We need the rear wall of a wide drawer. It fits between two drawer sides 1072 apart, holds the rear edge of the floor and keeps the sides square. The floor carries 150 N, about half of which comes to this wall.

Heights are from the lower edge, level with that of the sides, which are 185 high. x is from the middle, positive to the right seen from the front.

- Sides: at each end, 8 mm dowels enter 18 at heights 44.5 and 140.5, and 4 mm screws enter 32 at 70 and 115.
- Floor: 6 thick, underside at 22, enters the front face by 6.5 along the whole length.
- A bearer under the floor: one cam bolt, thread 6.3 x 11, at x 0, and one dowel entering 12 at x -32, both at height 13.

The upper edge is seen when the drawer is open. 5,000 a year, for dry rooms.

On edge, the wall hardly notices its load: 75 N spread over 1072 bends an 18 x 184 board by less than 0.1 mm (E = 3000 MPa). The thickness is there for the joints. An 8 mm dowel in each end keeps 5 mm of board on both sides, and the 7 mm deep groove leaves 11.

We use white melamine-faced MDF. It is cut 184 high, and a 1 mm band on the upper edge brings it level with the sides.

The groove is 6.5 wide and runs from end to end, since the drawer sides cover its ends. It shares the front face with the bearer's pilot and dowel bore, so the CNC router does all three in one set-up. The holes in the ends are bored on a jig.

The part in CadQuery (millimetres):

```python
"""Drawer back. z = 0 is at mid-height of the drawer sides, 92.5 above the lower edge; the front faces -Y."""

import cadquery as cq

WIDTH = 1170
BOARD = 18
BAND = 1
BOX_H = 185
FLOOR_T = 6
FLOOR_RISE = 22
FLOOR_PLAY = 0.5
GROOVE_W, GROOVE_DEPTH = FLOOR_T + FLOOR_PLAY, 7
SLIDE_GAP = 13
PITCH = 32  # System 32
BOLT_THREAD_L = 11
BOLT_PILOT = 5
DOWEL_D, DOWEL_L, DOWEL_IN_FACE, DOWEL_ROOM = 8, 30, 12, 0.5
TIP_ROOM = 1  # under bolts and screws
LONG_D, LONG_L = 4, 50  # connecting screws
SHORT_D = 3.5
PILOT = {LONG_D: 2.8, SHORT_D: 2.5}
SCREW_INSET = 70  # from the corners of a board
BOX_FITTING_RISE = 48  # above and below the middle of the drawer side
OPENING = WIDTH - 2 * BOARD
BOX_W = OPENING - 2 * SLIDE_GAP
BOX_INSIDE_W = BOX_W - 2 * BOARD
FLOOR_Z = -BOX_H / 2 + FLOOR_RISE
GROOVE_Z, BEARER_Z = FLOOR_Z + GROOVE_W / 2, FLOOR_Z - BOARD / 2
LEFT, RIGHT = BOTH = (-1, 1)


def pair(middle, length, inset):
    """Two places on an edge, each `inset` from its end."""
    return [middle + s * (length / 2 - inset) for s in BOTH]


front = cq.Workplane("XZ", origin=(0, -BOARD / 2, 0))

back = (
    cq.Workplane("XY")
    .box(BOX_INSIDE_W, BOARD, BOX_H - BAND)
    .translate((0, 0, -BAND / 2))
    .cut(front.center(0, GROOVE_Z).rect(BOX_INSIDE_W, GROOVE_W).extrude(-GROOVE_DEPTH))
    .cut(front.center(0, BEARER_Z).circle(BOLT_PILOT / 2).extrude(-(BOLT_THREAD_L + TIP_ROOM)))
    .cut(front.center(-PITCH, BEARER_Z).circle(DOWEL_D / 2).extrude(-(DOWEL_IN_FACE + DOWEL_ROOM)))
)

for s in BOTH:
    end = cq.Workplane("YZ", origin=(s * BOX_INSIDE_W / 2, 0, 0))
    dowels = (
        end.pushPoints([(0, t * BOX_FITTING_RISE) for t in BOTH])
        .circle(DOWEL_D / 2)
        .extrude(-s * (DOWEL_L - DOWEL_IN_FACE))  # the dowel seats here, which sets how far it stands out
    )
    # the screws pass through the drawer side first
    screws = (
        end.pushPoints([(0, z) for z in pair(0, BOX_H, SCREW_INSET)])
        .circle(PILOT[LONG_D] / 2)
        .extrude(-s * (LONG_L + TIP_ROOM - BOARD))
    )
    back = back.cut(dowels).cut(screws)

result = back
```
